- Forms the upper face of a hollow welded sleeper that holds two crane rails.
- Datum: the sleeper's centre. It is 320 mm wide along the track. The part fits between end plates that stand 780 mm apart.
- Rails: middles at y = ±285 mm, foot 140 mm wide. M10 screws go down at x = ±100 mm, 55 mm either side of each rail's middle, and reach up to 18 mm below the foot.
- Both feet must lie in one plane after welding.
- Below: side plates 20 mm thick along the long edges, and a 20 mm rib under each rail.
- Load: about 25 kN on each rail, if the crane sets a 5 t part down on one trolley first.
- Dusty forge floor. 30 needed a year.

Two rail feet have to share a plane on a welded box, so the plate carries metal to mill away. It is S235, laser cut to 320 x 780 x 20 mm. After welding, two lanes 150 mm wide are milled 2 mm deep, which gives each 140 mm foot 5 mm to spare on either side.

The rib under each rail takes the load: 25,000 / (280 x 20) = 4.5 MPa. The plate hardly bends, so its thickness comes from the threads. Eight M10 threads run through the 18 mm left at the seats, and the longest screws use all of it. They stand clear of ribs and sides, so drill and tap can run out below.

Four 6.6 mm holes take the studs that hold the piece on the mill's table. Recesses 15 mm wide and 6.5 mm deep at the wall, with the cone of the drill's point below, sink their nuts under the cutter's path.

CAD program (build123d, mm):

```python
"""Sleeper top."""

import math
from collections import namedtuple
from functools import cache
from build123d import *

UP = (0, 0, 1)
DOWN = (0, 0, -1)
AHEAD = (1, 0, 0)
FAR = (0, 1, 0)
SIDES = (-1, 1)
ON_FLOOR = (Align.CENTER, Align.CENTER, Align.MIN)
PITCH = {3: 0.5, 4: 0.7, 5: 0.8, 6: 1, 8: 1.25, 10: 1.5, 12: 1.75, 16: 2}
CLEARANCE = {3: 3.4, 4: 4.5, 5: 5.5, 6: 6.6, 8: 9, 10: 11, 12: 13.5, 16: 17.5}
DRILL_POINT = 0.3  # height of a 118 degree point over its diameter
Bore = namedtuple("Bore", "kind at along d depth blind pitch head sunk", defaults=(False, 0, 0, 0))


def drilled(d, depth, spots, along=DOWN):
    return [Bore("drill", spot, along, d, depth) for spot in spots]


def tapped(size, depth, spots, along=DOWN, blind=False, pitch=None):
    return [Bore("tap", spot, along, size, depth, blind, pitch or PITCH[size]) for spot in spots]


def stud_holes(depth, spots, along=DOWN):
    """For the studs that hold a piece on the mill's table"""
    return drilled(CLEARANCE[6], depth, spots, along)


def stud_recesses(holes):
    """They sink the studs' nuts under a face that is milled"""
    return [hole._replace(d=15, depth=6, blind=True) for hole in holes]


def pilot(hole):
    """Diameter and full depth of the drill that makes this hole."""
    d = {"drill": hole.d, "ream": round(hole.d - 0.3, 1), "tap": math.ceil(round(10 * (hole.d - hole.pitch), 3)) / 10}[hole.kind]
    return d, hole.depth + hole.blind * (1.6 * hole.pitch or 0.5)


def at(x, y, z, up=UP, side=None):
    """A place whose own z points along up, and its own x along side."""
    return Plane((x, y, z), side or (FAR if abs(up[0]) > 0.5 else AHEAD), up).location


def drill(holes):
    """Cuts the listed holes into the part that is being built."""
    tools = []
    for hole in holes:
        r, (small, deep) = hole.d / 2, pilot(hole)
        mouth = [(hole.head / 2, 0), (hole.head / 2, hole.sunk), (r, hole.sunk)] if hole.sunk else [(hole.head / 2, 0), (r, hole.head / 2 - r)] if hole.head else [(r, 0)]
        end = [(small / 2, hole.depth), (small / 2, deep), (0, deep + DRILL_POINT * small)] if hole.blind else [(0, hole.depth)]
        section = Face(Wire.make_polygon([(x, 0, z) for x, z in [(0, 0), *mouth, (r, hole.depth), *end]]))
        tools.append(Solid.revolve(section, 360, Axis.Z).moved(at(*hole.at, hole.along)))
    add(tools, mode=Mode.SUBTRACT)


def grid(dx, dy, z, x=0, y=0):
    """The four corners of a rectangle dx by dy about (x, y)."""
    return [(x + i * dx / 2, y + j * dy / 2, z) for i in SIDES for j in SIDES]


PORTAL_HALF = 935
RAIL_Y = 285
HEAVY = 25
PLATE = 20
MILL_STOCK = 2  # comes off each seat of a weldment after welding
RAIL_SEAT_W = 150
RAIL_SCREW_Y = 55
SLEEPER_RAIL_X = 100


def rail_spots(xs, z):
    return [(x, s * RAIL_Y + t * RAIL_SCREW_Y, z) for s in SIDES for x in xs for t in SIDES]


RAIL_SEATS = [(s * RAIL_Y, RAIL_SEAT_W) for s in SIDES]  # each as its middle and width along y


def mill_seats(seats, z):
    """Cuts lanes across the plate that is being built, from z upward."""
    for y, width in seats:
        with Locations((0, y, z)):
            Box(2 * PORTAL_HALF, width, MILL_STOCK, align=ON_FLOOR, mode=Mode.SUBTRACT)


SLEEPER_W = 320
SLEEPER_HALF = 415
SLEEPER_IN = SLEEPER_HALF - HEAVY
SLEEPER_SEAT = PLATE - MILL_STOCK
SLEEPER_TOP_HOLES = tapped(10, SLEEPER_SEAT, rail_spots((-SLEEPER_RAIL_X, SLEEPER_RAIL_X), SLEEPER_SEAT))
SLEEPER_STUDS = stud_holes(SLEEPER_SEAT, grid(100, 650, SLEEPER_SEAT))


@cache
def make_sleeper_top():
    with BuildPart() as top:
        Box(SLEEPER_W, 2 * SLEEPER_IN, PLATE, align=ON_FLOOR)
        mill_seats(RAIL_SEATS, SLEEPER_SEAT)
        drill(SLEEPER_TOP_HOLES + SLEEPER_STUDS)
        drill(stud_recesses(SLEEPER_STUDS))
    return top.part


result = make_sleeper_top()
```
